A door closer's outer arm is set to length by screwing this part in or out. It enters an M8 x 1.25 thread 35 mm long, whose mouth is 141 mm from the elbow; beyond the thread its tip is free. Its other end is held by a 4 mm cross rivet between two flat steel cheeks, 3 mm apart and 11.6 mm wide, and tilts there. The cheeks' rounded ends reach 6 mm from the rivet toward the thread. The rivet sits 16 mm short of the frame pivot, and the gap between the cheeks stays parallel for 10 mm past the rivet. Elbow to pivot must be 227 or 235 mm, with at least 30 mm of adjustment in all. The greatest load is a 1,220 N push when the door is slammed. Indoor use, painted to match; 200,000 a year.

At the 227 mm setting the rivet stands 70 mm outside the forearm's mouth. I make the part 98 mm from rivet hole to tip, which leaves 28 mm of thread engaged there and 20 mm at 235. The thread is 65 mm long, so the pivot can move from about 190 mm to 247 mm before engagement falls below 8 mm: 57 mm of adjustment.

As a strut, even if all 235 mm were only the thread's 6.5 mm core, it would buckle at about 3.2 kN, 2.6 times the load.

C10C wire is cold headed and the thread rolled. The plain shank is 7.2 mm, the thread's pitch diameter, so that one wire size serves both. The header flattens the end to an eye 3 mm thick and 11 mm wide, which fills the gap between the cheeks. Its 4.2 mm hole is drilled. The push bears on the hole's wall over 4 x 3 = 12 mm², at 102 MPa, well below the steel's yield. Beside the hole 20 mm² remains, which only a pull would load; one as great as the push would put 60 MPa on it. The eye ends 6 mm past the rivet, inside the parallel part of the gap.

The part in CadQuery (millimetres):

```python
"""Rod. Z = 0 is the rivet's axis, not the elbow; the thread points down, its tip at Z = -98."""

import cadquery as cq

ROD_M = 8
ROD_D = 7.2
ROD_THREAD = 65
ROD_L = 98
EYE_D, EYE_T, EYE_END, EYE_FLAT, RIVET_D, RIVET_PLAY = 11, 3, 6, 12, 4, 0.2
RIVET_HOLE = RIVET_D + RIVET_PLAY


def turned(profile):
    """A round body about the Z axis, from (diameter, height) corners."""
    return (
        cq.Workplane("XZ")
        .polyline([(d / 2, z) for d, z in profile])
        .close()
        .revolve(360, (0, 0, 0), (0, 1, 0))
    )


ROD_EYE = [(ROD_D, -EYE_FLAT), (EYE_D, -3), (EYE_D, 2), (EYE_D - 2, 4.5), (EYE_D / 2, EYE_END), (0, EYE_END)]

rod = turned([(0, -ROD_L), (ROD_M, -ROD_L), (ROD_M, ROD_THREAD - ROD_L), (ROD_D, ROD_THREAD - ROD_L), *ROD_EYE])

# the flats end in a square step
flats = cq.Workplane("XY").rarray(1, EYE_T + EYE_D, 1, 2).box(2 * EYE_D, EYE_D, 2 * EYE_FLAT)
rivet_hole = cq.Workplane("XZ").circle(RIVET_HOLE / 2).extrude(EYE_D, both=True)

result = rod.cut(flats).cut(rivet_hole)
```
